This outlet cap presses a rubber seal round a motor's signal cable and takes any pull on it. Datum: the midpoint between its two screws, on the cover's flat; x points toward the motor's front, z up.
- Flat: 22.8 mm wide, ending at x = −6.5. The cable's wires come up through a hole in it, 8 mm along x and 8.4 mm along y, centred on the datum. M2 screws at y = ±7.8, 10 mm long.
- Seal foot: 1.5 mm thick, to be squeezed to 1.15 mm.
- Seal bush: round top of radius 4.4 mm on sides that lean outward 3.5° down to the flat, 3.6 mm long, outer end 13.2 mm out on a heading turned 18° from +x toward +y; its axis is 7.6 mm up and 0.9 mm to the right. It needs about 0.35 mm of radial squeeze.
- Cable: 5.6 mm, leaning a further 12° toward +y, and 12° up. A metal ring 7.4 mm across is crimped on it, front face 4.3 mm behind the bush's middle. Pull: 60 N.
- It goes on after the cable is in place.
- Splashes, up to 80 °C. 30,000 a year.

The cable is already there when the cap goes on, so the mouth is open at the bottom and the cap drops over bush, cable and ring from above. It also lets one core form the room and the mouth together. The mouth's sides lean 3.5°, because the mould's halves shut on each other along them and would scuff if they were upright.

PBT-GF30 V0 is stiff enough to keep the rubber squeezed. The mouth's radius is 4.05 mm, 0.35 mm under the bush. Two feet 4 mm across and 1.15 mm high stop the cap on the flat, so screw torque can't crush the seal.

A wall hangs from the roof behind the bush and straddles the cable with 0.1 mm of play. Its slot is 5.8 mm wide and the crimped ring 7.4 mm, so a pull lands on the wall and not on the rubber. The screws sit in open pockets 5.5 mm above the flat. The cap is 13 mm high.

The part in CadQuery (millimetres):

```python
"""Encoder cap."""

import math
import cadquery as cq

CLEAR = {2: 2.4, 3: 3.4, 4: 4.5}  # clearance holes, ISO 273
GASKET_FITTED = 1.15
SIGNAL_CABLE_D = 5.6
SIGNAL_SCREW_Y = 7.8
SIGNAL_SEAT_H = 5.5
SIGNAL_CABLE_H = 7.6
SIGNAL_H, SIGNAL_EXIT, SIGNAL_MOUTH = 13, 18, 12.2  # the mouth is turned aside, so that the cable passes the motor's power outlet ahead of it
SIGNAL_FOOT = [(-6.5, 11.3, 1), (-6.5, -11.3, 1), (9, -11.3, 5), (14.5, -5.1, 1), (9.15, 11.3, 1.5)]
SIGNAL_BODY = [(-6.4, 7.9, 0.8), (-6.4, -7.9, 0.8), (7, -7.9, 0.8), (13.95, -3.8, 0.8), (10.15, 7.9, 0.8)]
SIGNAL_ASIDE = -0.9  # of the cable in that mouth
SHUT_OFF = 3.5  # degrees by which that mouth's sides lean, as the mould's halves shut on each other along them
SIGNAL_FLARE = SIGNAL_CABLE_H * math.tan(math.radians(SHUT_OFF))
SIGNAL_LEAN = (12, 12)
CAP_WALL, BUSH_WALL, BUSH_L, BUSH_SQUEEZE = 1.7, 1.6, 3.6, 0.35
SIGNAL_FORK = 4.3
FORK_PLAY = 0.1
FORK_REACH = 2.5


def outline(points):
    """A sketch through corners (x, y, radius), counterclockwise."""
    corners = [p[:2] for p in points]
    sketch = cq.Sketch().polygon([*corners, corners[0]])
    for x, y, radius in points:
        sketch = sketch.reset().vertices(cq.selectors.NearestToPointSelector((x, y, 0))).fillet(radius)
    return sketch.reset()


def tapered(points, height, draft):
    """A block that stands on the outline and is drawn in by the draft towards its top."""
    corners = [cq.Vector(*p[:2]) for p in points]
    inset, narrow = height * math.tan(math.radians(draft)), []
    for k, p in enumerate(corners):
        m, n = (cq.Vector(0, 0, 1).cross(side).normalized() for side in (p - corners[k - 1], corners[(k + 1) % len(corners)] - p))
        q = p + (m + n) * (inset / (1 + m.dot(n)))
        narrow.append((q.x, q.y, points[k][2]))
    return (
        cq.Workplane("XY")
        .placeSketch(outline(points), outline(narrow).moved(cq.Location((0, 0, height))))
        .loft(ruled=True)
    )


def arch(cable_d, height, mouth, grow=0.0, back=0.0, turn=0, aside=0.0, flare=0.2):
    """The round-topped block that a cable passes, ending just outside a cap's mouth; each side stands out by flare at its foot."""
    r = cable_d / 2 + BUSH_WALL + grow
    return (
        cq.Workplane("YZ", origin=(mouth + 1, 0, 0))
        .moveTo(aside - r, height)
        .lineTo(aside - r - flare, 0)
        .lineTo(aside + r + flare, 0)
        .lineTo(aside + r, height)
        .threePointArc((aside, height + r), (aside - r, height))
        .close()
        .extrude(-BUSH_L - back)
        .rotate((0, 0, 0), (0, 0, 1), turn)
    )


def screw_pockets(y, seat_h, r):
    """Open pockets for the two screws of a cap."""
    return (
        cq.Workplane("XY", origin=(0, 0, seat_h))
        .pushPoints([(0, y + 4), (0, -y - 4)])
        .slot2D(8 + 2 * r, 2 * r, 90)
        .extrude(12, taper=-2.5)
    )


SIGNAL_ROOM = [(-4.8, 3.7, 1), (-4.8, -3.7, 1), (1.5, -3.7, 2), (4.4, -6.1, 0.8), (6.5, -6.1, 0.8), (11.2, -3.3, 0.8), (7.9, 6.9, 0.4), (3, 3.7, 2)]
STOP_D = 4  # two feet under each cap limit the squeeze of its seal


def cable_line(mouth, height, lean, turn=0, aside=0.0):
    """The middle of a bush in its cap, with x along the cable."""
    return (
        cq.Location((0, 0, 0), (0, 0, 1), turn)
        * cq.Location((mouth + 1 - BUSH_L / 2, aside, height))
        * cq.Location((0, 0, 0), (0, 0, 1), lean[0])
        * cq.Location((0, 0, 0), (0, 1, 0), -lean[1])
    )


SIGNAL_LINE = cable_line(SIGNAL_MOUTH, SIGNAL_CABLE_H, SIGNAL_LEAN, SIGNAL_EXIT, SIGNAL_ASIDE)


def fork(line, behind, cable_d):
    """The wall that hangs from a cap's roof behind the bush, square to the cable, and straddles it in front of its crimp ring."""
    face, r = line * cq.Location((-behind, 0, 0)), cable_d / 2 + FORK_PLAY
    slot = (
        cq.Workplane("YZ")
        .moveTo(-r, 0)
        .lineTo(-r - 0.3, -11)
        .lineTo(r + 0.3, -11)
        .lineTo(r, 0)
        .threePointArc((0, r), (-r, 0))
        .close()
        .extrude(8)
    )
    wall = cq.Workplane("YZ").rect(30, 20).extrude(8).cut(slot)
    above = cq.Workplane("XY", origin=(0, 0, face.toTuple()[0][2] - FORK_REACH)).box(100, 100, 100, centered=(True, True, False))
    return cq.Workplane(obj=wall.val().moved(face)).intersect(above)


def encoder_cap_room():
    return (
        tapered(SIGNAL_ROOM, SIGNAL_H - 1.4, 1)
        .cut(fork(SIGNAL_LINE, SIGNAL_FORK, SIGNAL_CABLE_D))
        .union(arch(SIGNAL_CABLE_D, SIGNAL_CABLE_H, SIGNAL_MOUTH, -BUSH_SQUEEZE, back=0.2, turn=SIGNAL_EXIT, aside=SIGNAL_ASIDE, flare=SIGNAL_FLARE))
    )


screws = [(0, SIGNAL_SCREW_Y), (0, -SIGNAL_SCREW_Y)]
base = cq.Workplane("XY", origin=(0, 0, GASKET_FITTED))

body = (
    base.placeSketch(outline(SIGNAL_BODY))
    .extrude(SIGNAL_H - GASKET_FITTED, taper=1.5)
    .faces(">Z")
    .edges()
    .fillet(0.5)
)
foot = (
    cq.Workplane("XY", origin=(0, 0, GASKET_FITTED))
    .placeSketch(outline(SIGNAL_FOOT))
    .extrude(CAP_WALL, taper=1.5)
)
cap = body.union(foot)
for x, y in screws:
    seat = cq.Solid.makeCone(2.85, 2.6, SIGNAL_SEAT_H - GASKET_FITTED, cq.Vector(x, y, GASKET_FITTED))
    cap = cap.union(cq.Workplane(obj=seat))

cap = cap.cut(screw_pockets(SIGNAL_SCREW_Y, SIGNAL_SEAT_H, 2.7)).cut(encoder_cap_room())

stops = cq.Workplane("XY").pushPoints(screws).circle(STOP_D / 2).extrude(GASKET_FITTED)
holes = cq.Workplane("XY").pushPoints(screws).circle(CLEAR[2] / 2).extrude(SIGNAL_H)

result = cap.union(stops).cut(holes)
```
